A propeller is drawn onto its tapered shaft by a nut, which is also the last thing the water passes.

Measured from the hub's end face, in mm:
- the hub is 24 across, with a 9.8 bore;
- the shaft has an M8 thread from 2 to 10.5 and a plain 6 mm tip from 11.5 to 18.

Requirements:
- tighten to 8 N m, which pulls with about 5 kN;
- stay tight while the propeller reverses at up to 1,800 rpm;
- come off on a boat's deck with simple tools;
- let the flow close smoothly behind the hub;
- last in sea water.

Yearly need: 60.

I turn it from 316 bar as a 24 mm barrel that narrows to a 3 mm point, 47 mm long in all. Its foot bears on the hub between 9.8 and 15 mm: 5,000 N / 101 mm² = 50 MPa.

The M8 thread is 13 mm deep, past the end of the shaft's thread, and the pilot hole runs to 19 mm so that the shaft's tip never bottoms. An M4 set screw at 15 mm presses on the plain tip and locks the nut without harming a thread.

A 3 mm cross hole at 23.5 mm takes a tommy bar. The bar is only for spinning the nut on and off: at 8 N m each arm would carry 4 N m, or 1,500 MPa in a 3 mm bar. Tightening and breaking loose need a collet wrench on the barrel, so the deck kit must carry one. I accept that to keep flats out of the flow.

The barrel is as wide as the hub, so that the flow closes smoothly behind it: a 16 mm barrel would leave a step of 4 mm all round. The length of 47 mm lets the cone close at 17° a side. Outside 15 mm the foot is cut back by 0.3 mm: if it bore on the hub's whole face, friction would take more of the 8 N m, and the nut would pull with less than 5 kN.

The model, in build123d:

```python
"""Spinner nut."""

import math
from functools import cache
from build123d import *

LOCK_Z = 15
SPINNER_D, SPINNER_L = 24, 47  # as wide as the propeller's hub
SPINNER_FOOT_D, FOOT_RELIEF = 15, 0.3  # only the foot's inner part bears on the hub
COARSE = {3: 0.5, 4: 0.7, 5: 0.8, 6: 1, 8: 1.25, 10: 1.5, 12: 1.75, 14: 2}
UP = (Align.CENTER, Align.CENTER, Align.MIN)


def section(*points):
    """Half of a turned piece's section, as (diameter, z)."""
    with BuildSketch(Plane.XZ) as sketch:
        Polygon(*[(d / 2, z) for d, z in points], align=None)
    return sketch.sketch


def drill_point(d):
    return d / 2 / math.tan(math.radians(70))


@cache
def tapped(d, depth, pitch=None, pilot=None):
    """A tapped hole from z = 0 downward; its pilot hole runs two pitches further, or to the depth given as pilot."""
    pitch = pitch or COARSE[d]
    core, end = d - pitch, -(pilot or depth + 2 * pitch)
    with BuildPart() as hole:
        revolve(section((0, 0), (d, 0), (d, -depth), (core, -depth), (core, end), (0, end - drill_point(core))), Axis.Z)
    return hole.part


SPINNER_TAP, SPINNER_PILOT, TOMMY_Z = 13, 19, 23.5


@cache
def make_spinner_nut():
    with BuildPart() as nut:
        revolve(section((0, 0), (SPINNER_FOOT_D, 0), (SPINNER_FOOT_D, FOOT_RELIEF), (SPINNER_D - 0.4, FOOT_RELIEF), (SPINNER_D, FOOT_RELIEF + 0.2),
                        (SPINNER_D, SPINNER_TAP), (3, SPINNER_L), (0, SPINNER_L)), Axis.Z)
        with Locations(Rot(180, 0, 0)):
            add(tapped(8, SPINNER_TAP, pilot=SPINNER_PILOT), mode=Mode.SUBTRACT)
        with Locations((0, 0, LOCK_Z)):
            Cylinder(2, SPINNER_D, rotation=(0, 90, 0), align=UP, mode=Mode.SUBTRACT)  # M4 for the set screw
        with Locations((0, 0, TOMMY_Z)):
            Cylinder(1.5, SPINNER_D, rotation=(90, 0, 0), mode=Mode.SUBTRACT)  # for a tommy bar
    return nut.part


result = make_spinner_nut()
```
